- Holds the nitrogen accumulators of a robot's balancer out beside its turning column.
- Datum: the first of three M16 bolts in the column's foot, at seat level; x outboard, y away from the column. The others are at (40, 0) and (20, 32).
- The foot's milled seat spans x -17 to 59 and y -20 to 53. Cast skin may stand higher toward the column, and in the corner there at x -17, where the cutter, which starts at x -19, leaves a radius of 12 mm.
- The accumulator block has M10 threads in its underside at (-8, 171), (46, 171) and (46, 102).
- Load: 11 kg centred at y = 128, and 4.6 kg at y = 227, with the shocks of a waist that starts and stops all day.
- Next to the column, there is room below the seat only outboard of x = 72, down to 100 mm.
- 60 a year. Slurry and sand about.

The load hangs well outside its bolts. Beyond the outermost bolt, at y = 32, it makes 9.81 × (11 × 0.096 + 4.6 × 0.195) = 19 N m.

S235 plate 8 mm thick is strong enough: across the hole of that bolt the flat top alone sees about 24 MPa. What it lacks is stiffness against the waist's shocks. So the outboard edge is bent down into a web, the one place with room below along the whole shelf. The web starts at x = 77, clear of the turntable.

It reaches 90 mm below the seat at the column, where bending is greatest, and tapers almost to nothing at the far end. The bend has an inside radius of 10 mm.

One corner of the top is rounded to 25 mm, so it doesn't ride on the skin left in the milled seat's corner. The blank is laser-cut with the web at full depth along its whole length, bent, sawn to the taper, tumbled and powder-coated. Cut before bending, the taper would leave a flange of only 22 mm at the far end, and the 63 mm die that suits this plate and radius needs about 45.

The model, in CadQuery:

```python
"""Shelf. The brief's datum lies at (266, 173, 347) here; the axes run the same way."""

import cadquery as cq

CLEAR = {10: 11, 16: 17.5}
SHELF_BOLTS = [(266, 173), (306, 173), (286, 205)]
FOOT_TOP = 347
SHELF_T, SHELF_X, SHELF_Y, SHELF_DROP = 8, (240, 333), (155, 368), (80, 4)
SHELF_TOE, SHELF_CORNERS = 26, (25, 6)  # the large corner clears the end of the foot's milled seat
TANK_BOLTS = [(258, 344), (312, 344), (312, 275)]

SHELF_RADIUS = 10

top, web = FOOT_TOP + SHELF_T, SHELF_X[1] + SHELF_RADIUS
(x0, x1), (y0, y1) = SHELF_X, SHELF_Y
bend_end = FOOT_TOP - SHELF_RADIUS

shelf = (
    cq.Workplane("XZ", origin=(0, y0, 0))
    .moveTo(x0, top)
    .lineTo(x1, top)
    .tangentArcPoint((web + SHELF_T, bend_end), relative=False)
    .lineTo(web + SHELF_T, bend_end - SHELF_DROP[0])
    .lineTo(web, bend_end - SHELF_DROP[0])
    .lineTo(web, bend_end)
    .tangentArcPoint((x1, FOOT_TOP), relative=False)
    .lineTo(x0, FOOT_TOP)
    .close()
    .extrude(-(y1 - y0))
)
shelf = shelf.edges("|Z").edges("<X").edges("<Y").fillet(SHELF_CORNERS[0])
shelf = shelf.edges("|Z").edges("<X").edges(">Y").fillet(SHELF_CORNERS[1])

# the web tapers outward
taper = (
    cq.Workplane("YZ", origin=(web, 0, 0))
    .polyline([
        (y0 + SHELF_TOE, bend_end - SHELF_DROP[0]),
        (y1, bend_end - SHELF_DROP[0]),
        (y1, bend_end - SHELF_DROP[1]),
    ])
    .close()
    .extrude(SHELF_T)
)
shelf = shelf.cut(taper)

for spots, d in ((SHELF_BOLTS, CLEAR[16]), (TANK_BOLTS, CLEAR[10])):
    holes = cq.Workplane("XY", origin=(0, 0, top)).pushPoints(spots).circle(d / 2).extrude(-SHELF_T)
    shelf = shelf.cut(holes)

result = shelf
```
